Design the anticlockwise propeller, seen from above, of a four-rotor toy that weighs 40 g. Heights are from the motor's top face, in mm.

- Lift: 10.75 g in hover, since the cage costs 7%, and about 15 g at 32,000 rpm.
- The motor gives 0.5 mN m all day, and about 0.75 mN m at that speed.
- Shaft: plain, round, diameter 0.8, standing 4.5 out.
- The motor's nose round the shaft, 2.2 across, rises to 0.5.
- Two motor clips rise to 1.9 and come within 2.5 of the shaft's axis.
- The nearest fixed wall is 21.6 from the axis.
- It is pushed on by hand, must not slip or fly off, and a parent can replace it.
- It must not be mixed up with its clockwise partner. The arms that it belongs to carry two small raised dots underneath.
- Children's hands are near, so no hard or sharp edges.
- 400,000 a year.

A low price and a soft blade point to PP, injection moulded in one piece and gated on the hub's axis, so that both blades fill alike. The gate's mark sits in a small well in the hub's top.

Two blades sweep just under 40 mm, which leaves 1.7 mm to the wall. The chord peaks at 7.3 mm. The angle falls from 29 degrees at 4 mm to 9 at the tip, about 21 mm of pitch over the outer half. I estimate 15.5 g for 0.74 mN m at 32,000 rpm, to be proved on a thrust stand. The blade is 0.85 mm thick at its crease, so the melt reaches the tips, and both edges are bevelled to 0.3 mm lands.

The bore is a 0.72 mm square, 3.5 mm deep. The round shaft crushes its flats, and the corners take what is displaced. The hub's foot narrows to 3.4 mm to pass between the clips. Two pips under each blade match the arm's dots.

Hover then takes 0.74 x 10.75 / 15.5 = 0.51 mN m, just over the motor's steady 0.5.

The part in CadQuery (millimetres):

```python
"""Propeller CCW. z = 0 is the hub's underside, 1 mm above the motor's top face; MOTOR_TOP and PROP_Z are heights above the toy's feet."""

import math
import cadquery as cq

DRAFT = 0.6  # degrees, on the sides of the pips
PIP_D = 0.9
PIP_H = 0.3
PIP_PITCH = 1.4
BLADE_PIP_R = 6.0
MOTOR_TOP = 25.5
SHAFT_D = 0.8
SHAFT_OUT = 4.5
PROP_Z, HUB_H, HUB_D, HUB_FOOT_D = 26.5, 7.0, 4.2, 3.4
WELL_D, WELL_FLOOR_D, WELL_DEPTH = 1.3, 1.0, 0.7  # the hole in the hub's top hides the gate, on the axis
BORE_FLATS, BORE_DEPTH = 0.72, MOTOR_TOP + SHAFT_OUT - PROP_Z
BLADE_Z, BLADE_CAMBER = 4.6, 0.08
BLADE_T, BLADE_SHOULDER = 0.85, 0.75  # at the crease along its back and where its bevels begin: thick enough for the melt to reach the tips
BLADE_EDGE, TAIL_FROM, NOSE_FROM = 0.3, -0.65, 0.8  # both edges are bevelled to a land, from these places along the chord
BLADE = [(1.0, 4.0, 35), (4, 5.8, 29), (8, 7.2, 21), (12, 7.3, 16), (16, 6.5, 12), (18.3, 5.8, 10), (19.3, 4.9, 9), (19.8, 3.2, 9)]


def polar(r, angle):
    return r * math.cos(math.radians(angle)), r * math.sin(math.radians(angle))


def lean(height, angle=DRAFT):
    """What the draft takes off over that height."""
    return height * math.tan(math.radians(angle))


def turned(points):
    """A profile of (radius, z) revolved about z."""
    return cq.Workplane("XZ").polyline(points).close().revolve(360, (0, 0, 0), (0, 1, 0))


def spigot(d, z0, z1, at, lead):
    """A round pin that is d across at z0, narrows by the draft toward z1 and has a lead-in there."""
    r, back = d / 2 - lean(abs(z1 - z0)), z1 + math.copysign(lead, z0 - z1)
    return turned([(0, z0), (d / 2, z0), (r, back), (r - lead, z1), (0, z1)]).translate((*at, 0))


def around(shape, count=4, start=0):
    return [shape.rotate((0, 0, 0), (0, 0, 1), start + 360 * k / count) for k in range(count)]


def pips(count, r, root, face):
    """Marks of a rotor's hand, on a face that looks down."""
    return [spigot(PIP_D, root, face - PIP_H, (r + k * PIP_PITCH, 0), 0.15) for k in range(count)]


def blade_point(row, along, up):
    """A point of a blade's section: along the chord from -1 to 1 (the leading edge), and up from the chord."""
    r, chord, angle = row
    y, z = polar(along * chord / 2, angle)
    return cq.Vector(r, y, BLADE_Z + z + up / math.cos(math.radians(angle)))


def blade():
    """A cambered blade along +x with a crease along its back and bevelled edges; its leading edge is at +y."""
    stations = [(-1, BLADE_EDGE), (TAIL_FROM, BLADE_SHOULDER), (0, BLADE_T), (NOSE_FROM, BLADE_SHOULDER), (1, BLADE_EDGE)]
    sections = []
    for row in BLADE:
        back, belly = [[blade_point(row, along, side * thick / 2 + (1 - along ** 2) * BLADE_CAMBER * row[1]) for along, thick in stations[::side]] for side in (1, -1)]
        corners = [*belly[3:], *back, *belly[:2]]
        edges = [cq.Edge.makeLine(a, b) for a, b in zip(corners, corners[1:])]
        sections.append(cq.Wire.assembleEdges([*edges, cq.Edge.makeThreePointArc(*belly[1:4])]))
    return cq.Workplane(obj=cq.Solid.makeLoft(sections))


def propeller(marks):
    """An anticlockwise propeller with so many pips under each blade."""
    rotor = (
        turned([(0, 0), (HUB_FOOT_D / 2, 0), (HUB_D / 2, BLADE_Z - 1.8), (HUB_D / 2, BLADE_Z + 1), (HUB_D / 2 - 0.03, HUB_H), (0, HUB_H)])
        .faces(">Z")
        .edges()
        .fillet(0.3)
    )
    for shape in [blade(), *pips(marks, BLADE_PIP_R, BLADE_Z + 0.6, BLADE_Z + 0.1)]:
        for copy in around(shape, 2):
            rotor = rotor.union(copy)
    # The 0.8 mm motor shaft crushes the flats of a square bore, whose corners take what it displaces, and stops on its floor
    rotor = rotor.cut(cq.Workplane("XY").rect(BORE_FLATS, BORE_FLATS).extrude(BORE_DEPTH))
    rotor = rotor.cut(turned([(0, 0), (SHAFT_D / 2 + 0.3, 0), (SHAFT_D / 2 - 0.1, 0.4), (0, 0.4)]))
    return rotor.cut(turned([(0, HUB_H), (WELL_D / 2, HUB_H), (WELL_FLOOR_D / 2, HUB_H - WELL_DEPTH), (0, HUB_H - WELL_DEPTH)]))


result = propeller(2)
```
